Heights here start at the top of the gear below, which shares a fixed 1.2 mm steel pin with this one. The part is a compound gear that drives a servo's output wheel, and its small end carries the heaviest tooth load in the train.

- Input: a 10-tooth pinion, module 0.25, 25° pressure angle, shift +0.65, 3.23 mm across, from −0.15 to 2.35 mm. Ratio 36 : 10.
- Output: a 25-tooth wheel, module 0.35, 25°, shift −0.18, 9.36 mm across, from 2.55 to 5.95 mm. Ratio 25 : 8.

Both mates turn about one axis, 5.85 mm from the pin. The housing's thrust face is at 6.05 mm, and its wall at radius 4.8 mm.

At stall the output wheel needs 0.118 N m. Speed is about 200 rpm, greased. 30,000 a year.

The heavy end decides the material. At 0.118 N m the output wheel's teeth take 118 / 4.43 = 27 N. On 3.3 mm of shared face at module 0.35, with a form factor near 0.39, that is 60 MPa at the pinion's root. Plain nylon yields near 45 MPa, so this gear is PA6-GF30, moulded with both sets of teeth and the bore in one half.

The 8-tooth pinion is shifted outward by 0.45 module, which thickens its roots and leaves 0.5 mm of wall round the bore. It runs almost up to the thrust face, where a thin collar takes the rubbing instead of the teeth.

The 36-tooth wheel is 2.2 mm thick and 9.48 mm across, just inside the housing wall. The whole gear is 5.85 mm high, which leaves 0.2 mm of end play in all. The 1.24 mm bore runs greased on the pin. The gate's stub stays inside a dimple in the wheel's underside.

The model, in FreeCAD:

```python
"""Third gear. Its origin is on the pin's axis at the wheel's underside, 0.1 mm above the top of the gear below.

Names that end in _Z are heights above the underside of the servo's housing.
"""

import math
import FreeCAD as App
import Part
from FreeCAD import Vector

LEAD_IN = 0.2
FLOOR_Z = 16.0  # the housing's floor under the gear train
MESH_3 = (0.25, (10, 36), (0.65, -0.2), (0.8, 1.15))  # 34 MPa in the pinion, whose rim is too thin for a filled nylon, 43 in the filled wheel
MESH_4 = (0.35, (8, 25), (0.45, -0.18), (0.85, 1.05))  # 59 and 62 MPa, both glass-filled
PINION, WHEEL = 0, 1
PRESSURE_ANGLE = 25
BACKLASH, TIP_ROOM = 0.1, 0.2  # in modules
ROOT_ROUND = (0.15, 0.4)  # its height in modules, of the pinions and of the wheels, whose roots run into the flanks without a corner
PIN_D = 1.2
GEAR_PLAY, END_PLAY, WHEEL_GAP = 0.04, 0.1, 0.25
FACE_1, FACE_2, FACE_3, FACE_4 = 0.8, 1.2, 2.2, 3.4
GEAR_1_Z = FLOOR_Z + 0.2  # undersides
GEAR_2_Z = GEAR_1_Z + FACE_1 + WHEEL_GAP
GEAR_3_Z = GEAR_2_Z + FACE_2 + WHEEL_GAP
GEAR_4_Z = GEAR_3_Z + FACE_3 + WHEEL_GAP
BUSHING_Z = GEAR_4_Z + FACE_4 + END_PLAY  # the housing's thrust face
DIMPLE_D, DIMPLE_L = 1.0, 0.3  # the gate's pip stays inside it, clear of the running face
WHEEL_GATE_X = 2.2


def polar(radius, angle):
    return radius * math.cos(math.radians(angle)), radius * math.sin(math.radians(angle))


def gate_dimple(x):
    return Part.makeCone(DIMPLE_D / 2 + 0.05, DIMPLE_D / 2, DIMPLE_L, Vector(x, 0, 0))


def root_and_tip(mesh, gear):
    """Root and tip radius of a mesh's PINION or WHEEL."""
    module, teeth, shifts, addenda = mesh
    middle = teeth[gear] / 2 + shifts[gear]
    return module * (middle - addenda[1 - gear] - TIP_ROOM), module * (middle + addenda[gear])


def gear_outline(z, mesh, gear, phase=0.0):
    """Involute spur teeth with round roots; the first stands phase pitches from +X."""
    module, teeth, shift = mesh[0], mesh[1][gear], mesh[2][gear]
    alpha = math.radians(PRESSURE_ANGLE)
    pitch_r = module * teeth / 2
    base_r, (root_r, tip_r) = pitch_r * math.cos(alpha), root_and_tip(mesh, gear)
    thickness = module * (math.pi / 2 + 2 * shift * math.tan(alpha) - BACKLASH / 2)

    def half_angle(radius):
        roll = math.acos(min(base_r / radius, 1))
        return math.degrees(thickness / (2 * pitch_r) + math.tan(alpha) - alpha - math.tan(roll) + roll)

    start_r = max(base_r, root_r + module * ROOT_ROUND[gear])
    flank = (start_r, 0.6 * start_r + 0.4 * tip_r, tip_r)
    step, edges = 360 / teeth, []
    for middle in ((k + phase) * step for k in range(teeth)):
        rising = [(r, -half_angle(r)) for r in flank]
        tip = [(tip_r, k * half_angle(tip_r)) for k in (-1, 0, 1)]
        falling = [(r, half_angle(r)) for r in reversed(flank)]
        root = [(start_r, half_angle(start_r)), (root_r, step / 2), (start_r, step - half_angle(start_r))]
        for arc in (rising, tip, falling, root):
            points = [Vector(*polar(r, middle + a), z) for r, a in arc]
            edges.append(Part.Arc(*points).toShape())
    return Part.Face(Part.Wire(edges))


wheel_mesh = MESH_3
pinion_mesh = MESH_4
face = FACE_3
height = BUSHING_Z - GEAR_3_Z - END_PLAY
shaft_d = PIN_D
phase = 0.5

collar_r, collar_h = root_and_tip(pinion_mesh, PINION)[0] - 0.02, 0.1
bore_r = (shaft_d + GEAR_PLAY) / 2

wheel = gear_outline(0, wheel_mesh, WHEEL, phase).extrude(Vector(0, 0, face))
pinion = gear_outline(face, pinion_mesh, PINION, phase).extrude(Vector(0, 0, height - face - collar_h))
collar = Part.makeCylinder(collar_r, collar_h, Vector(0, 0, height - collar_h))
gear = wheel.fuse(pinion).fuse(collar).removeSplitter()
gear = gear.cut(Part.makeCylinder(bore_r, height))
gear = gear.cut(Part.makeCone(bore_r + LEAD_IN / 2, bore_r, LEAD_IN))
gear = gear.cut(gate_dimple(WHEEL_GATE_X))

result = gear
Part.show(result)
```
